A breaker hammer hangs in a cradle that pitches on a pivot. Two side pieces, 60 mm apart, join the cradle's spine to its neck clamp and carry the actuator's pin. Datum: the pivot; u runs toward the chisel, v up.

- Spine: from v = -102 to -72, ending at u = 404; M8 bolts at (225, -87) and (388, -87).
- Neck clamp: u = 420 to 450; M8 bolts at (435, -65) and (435, -86).
- Actuator: a 12 mm pin at (420, -117). It holds up to 5 kN, shared by both pieces.
- The hammer's case reaches down to v = -68 as far as u = 340, then rises to -56 at u = 385.
- The wheels press the chisel with up to 1,600 N while it strikes 1,300 times a minute.
- Outdoors; four a year.

Shaking decides the material: 1,300 blows a minute are 78,000 an hour. S355 steel has a fatigue limit that low stresses stay under for good, which aluminium lacks. At 5 mm thick, half of the actuator's 5 kN bears on the pin hole with 42 MPa.

All interfaces lie in one plane, so the piece is a flat laser-cut plate, and the same plate fits both sides. Four 9 mm holes take the bolts. The pin hole is reamed to 12 mm afterwards, because play there would hammer itself larger.

The top edge follows the hammer: v = -72 along the spine, then up to -54 beside the clamp. Round the pin the plate reaches 18 mm below the hole's centre, which leaves 12 mm of steel. A finger runs down beside the actuator's rod to v = -194. Zinc plating keeps rust out of the joints.

The part in CadQuery (millimetres):

```python
"""Cradle cheek. Joins the spine to the saddle and carries the actuator's pin; its finger reaches down beside the rod."""

import cadquery as cq

EYE_D = 12
PITCH_EYE = (420, -117)
CHEEK_T = 5
SPINE_BOLTS = (225, 388)
NECK_BOLTS = (-65, -86)
SPINE_TOP, SPINE_LOW, SPINE_END = -72, -102, 404  # under the motor
NECK_U = 420
NECK_W = 30
CLEAR = {3: 3.4, 4: 4.5, 5: 5.5, 6: 6.6, 8: 9, 10: 11, 12: 13}
HEAD_BOLTS = [(u, (SPINE_TOP + SPINE_LOW) / 2) for u in SPINE_BOLTS]
CRADLE_HOLES = HEAD_BOLTS + [(NECK_U + NECK_W / 2, v) for v in NECK_BOLTS]


def plate(outline, t):
    """A polygon extruded by t; each point (x, y, r) is rounded by its own radius."""
    body = cq.Workplane("XY").polyline([p[:2] for p in outline]).close().extrude(t)
    for x, y, r in outline:
        body = body.edges(cq.selectors.NearestToPointSelector((x, y, t / 2))).fillet(r)
    return body


(u, v), start, top = PITCH_EYE, SPINE_BOLTS[0] - 20, NECK_BOLTS[0] + 11
cheek = plate([(start, SPINE_TOP, 4), (start, -104, 4), (218, -104, 8), (322, -196, 5), (346, -172, 5), (276, -104, 4), (u - 36, -104, 10),
               (u - 16, v - 18, 14), (u + 20, v - 18, 14), (u + 34, -100, 10), (u + 34, top, 5), (u, top, 5), (SPINE_END, SPINE_TOP, 10)], CHEEK_T)
bolt_holes = cq.Workplane("XY").pushPoints(CRADLE_HOLES).circle(CLEAR[8] / 2).extrude(CHEEK_T)
eye = cq.Workplane("XY").center(u, v).circle(EYE_D / 2).extrude(CHEEK_T)

result = cheek.cut(bolt_holes).cut(eye)
```
